- Carries up to 1,200 V and 0.6 A from a lead behind a steel deck to a spring tab near the grids.
- Datum: rod axis; height 0 at the deck's front face.
- Ceramic bush in the deck: 6.6 mm bore, with a recess from height 4 to 8, 9.4 mm across and 7.2 mm over two flats. It cannot turn.
- Behind the deck a ceramic collar ends at -13. Washers, two M6 nuts and an M6 ring lug follow and take about 15 to 17 mm.
- A ceramic sleeve of 10 mm bore covers heights 8 to 152.
- Tab: 7 mm wide, 0.4 mm thick, seated at height 152.5 by an M3 × 6 screw. It must point parallel to the bush's flats.
- The tab loads the rod with 3.5 N, about 26.5 mm off its axis.
- Hot, in vacuum: no trapped gas.
- 240 a year.

Strength hardly matters here. The tab's moment is 3.5 × 26.5 = 93 Nmm, which stresses even the core of an M6 stud by only 93 / 10.6 ≈ 9 MPa and tips the end of a 9 mm rod by about 0.02 mm. Nine millimetres suits the sleeve and leaves metal round an M3 thread. The rod is turned from 304L, with its flats and slot milled.

Aim is the real problem, because tightening the nuts would turn the rod. Two flats, 7 mm across and 5 mm long, key it in the bush. A slot in the far end, parallel to them, is 7.2 mm wide and 1 mm deep and holds the tab in line.

The M6 stud is 35 mm long and ends at -31, enough for both nuts and the lug. The M3 hole is blind, so a 1.3 mm cross hole near its bottom lets the gas out.

The model, in CadQuery:

```python
"""Terminal rod.

The model's z = 0 is the shoulder that seats in the bush, at height 4 in the brief.
BRACKET_ZS, CONTACT_Z, DECK_TOP and ROD_Z count from a level 58 mm behind the deck's front face.
"""

from math import cos, radians, sin
import cadquery as cq

CORE = {2.5: 2.05, 3: 2.5, 4: 3.3, 5: 4.2, 6: 5}
BRACKET_ZS = (63, 202)
BLEED_D = 1.3
CONTACT_Z = 216
BRACKET_T = 10
DECK_TOP = BRACKET_ZS[0] - BRACKET_T / 2
FEED_H = 8
TAB_W = 7
TAB_T = 0.4
TAB_BEND = 2
TAB_ANGLE = 30
TAB_FLATS = (11, 9, 17)
TAB_SCREW = 3
TAB_MID = TAB_BEND + TAB_T / 2
TAB_RISE = 2 * TAB_MID * (1 - cos(radians(TAB_ANGLE))) + TAB_FLATS[1] * sin(radians(TAB_ANGLE)) + TAB_T
ROD_D = 9
ROD_SCREW = 6
ROD_STUD = 35
ROD_TAP = 8.5
ROD_DRILL = 12
KEY_FLATS = 7
KEY_L = 5
KEY_DEPTH = 4
SLOT_W = TAB_W + 0.2
SLOT_H = 1
ROD_Z = DECK_TOP + FEED_H - KEY_DEPTH
ROD_L = round(CONTACT_Z - TAB_RISE + SLOT_H - ROD_Z, 2)

ROD_PROFILE = [(ROD_SCREW / 2 - 0.6, -ROD_STUD), (ROD_SCREW / 2, 0.6 - ROD_STUD), (ROD_SCREW / 2, 0), (ROD_D / 2, 0), (ROD_D / 2, ROD_L)]

rod = (
    cq.Workplane("XZ")
    .polyline([(0, -ROD_STUD), *ROD_PROFILE, (0, ROD_L)])
    .close()
    .revolve(360, (0, 0, 0), (0, 1, 0))
)

keys = (
    cq.Workplane("XY")
    .pushPoints([(0, side * (KEY_FLATS + ROD_D) / 2) for side in (-1, 1)])
    .rect(ROD_D, ROD_D)
    .extrude(KEY_L)
)

bleed = (
    cq.Workplane("YZ", origin=(0, 0, ROD_L - ROD_DRILL + 1))
    .circle(BLEED_D / 2)
    .extrude(ROD_D, both=True)
)

result = (
    rod.cut(keys)
    .copyWorkplane(cq.Workplane("XY", origin=(0, 0, ROD_L)))
    .pushPoints([(0, 0)])
    .rect(2 * ROD_D, SLOT_W)
    .cutBlind(-SLOT_H)  # aims the tab
    .pushPoints([(0, 0)])
    .hole(TAB_SCREW, ROD_TAP)
    .pushPoints([(0, 0)])
    .hole(CORE[TAB_SCREW], ROD_DRILL)
    .cut(bleed)
)
```
